- Guides the locking pin of a robot joint's brake inside a rubber bed.
- It stands in a blind bore, 10 mm across and 24 mm deep. The bore's floor is z = 0. It is a ledge round a cast hole, 7.3 mm across, that goes 11.5 mm deeper.
- Pin: shank 3.95 mm across and 15 mm long under a 9 mm head. When down, the head's underside must lie at z = 24; it rises 2.5 mm.
- Spring under the pin: 3.4 mm across, 8 mm long with the pin down.
- When the brake catches a turning rotor, the head takes a sideways blow, estimated at 1,000 N. The sleeve must then be able to lean in the bore, with a rubber bed at least 1.5 mm thick round it from z = 10 to 22, and keep its height.
- Light grease, inside a closed housing.
- 6,000 a year.

The pin's height must not depend on soft rubber, so the sleeve carries its own foot. The foot is 9.8 mm across and 1.5 mm high, stands on the bore's floor and puts the mouth at exactly 24 mm, where the pin's head stops. Above the foot the body is only 6 mm across. That leaves 2 mm all round for the rubber, and the sleeve can rock on its foot.

The bore is reamed to 4 mm for the upper 16 mm. With the pin raised, 12.5 mm of shank is still guided, about three diameters. Below that, a 3.8 mm drilled pocket takes the spring down to a 1 mm floor with a 1.5 mm vent.

Every surface is round about one axis, so the piece is turned, drilled and reamed on the bar and parted off. Free-cutting steel would suit that best, and the grease keeps the piece from rusting.

But that steel is too weak for the blow. The 1,000 N land on the raised head at z = 27.8, the rubber answers with about 1,660 N at z = 16.8, and the bore's wall holds the foot with 660 N. At the raised pin's lower end, z = 11.5, this bends the 6 by 4 mm tube with 7.5 N m, which makes 440 MPa. Drawn free-cutting steel yields at 410 to 440 MPa, so nothing would be left in hand, and a bent sleeve would jam the pin. The sleeve is therefore made of 42CrMo4, quenched and tempered, which yields at 750 MPa or more, 1.7 times that stress. The bar is bought in that state, so no hardening follows that could warp the reamed bore. It takes carbide tools and more time to cut.

CAD program (CadQuery, mm):

```python
"""Brake sleeve, of 42CrMo4 bar, quenched and tempered."""

import cadquery as cq

PIN_D = 4
PIN_LENGTH = 15
SPRING_FITTED = 8
SLEEVE_D, SLEEVE_LENGTH, SLEEVE_VENT, CUSHION_D = 6, PIN_LENGTH + SPRING_FITTED + 1, 1.5, 10  # the brake pin's guide, and the bore of its rubber bed
SLEEVE_FOOT_D, SLEEVE_FOOT = CUSHION_D - 0.2, 1.5  # stands on that bore's floor, and so sets the pin's height


def pin_bore(body):
    """Reamed for the brake pin, and drilled on for its spring."""
    guide, pocket = PIN_D, PIN_D - 0.2
    return body.faces(">Z").workplane(origin=(0, 0, 0)).cboreHole(pocket, guide, PIN_LENGTH + 1, PIN_LENGTH + SPRING_FITTED)


sleeve = (
    cq.Workplane("XY")
    .circle(SLEEVE_FOOT_D / 2)
    .extrude(SLEEVE_FOOT)
    .faces(">Z")
    .workplane()
    .circle(SLEEVE_D / 2)
    .extrude(SLEEVE_LENGTH - SLEEVE_FOOT)
    .faces(">Z")
    .workplane()
    .hole(SLEEVE_VENT)
)

result = pin_bore(sleeve)
```
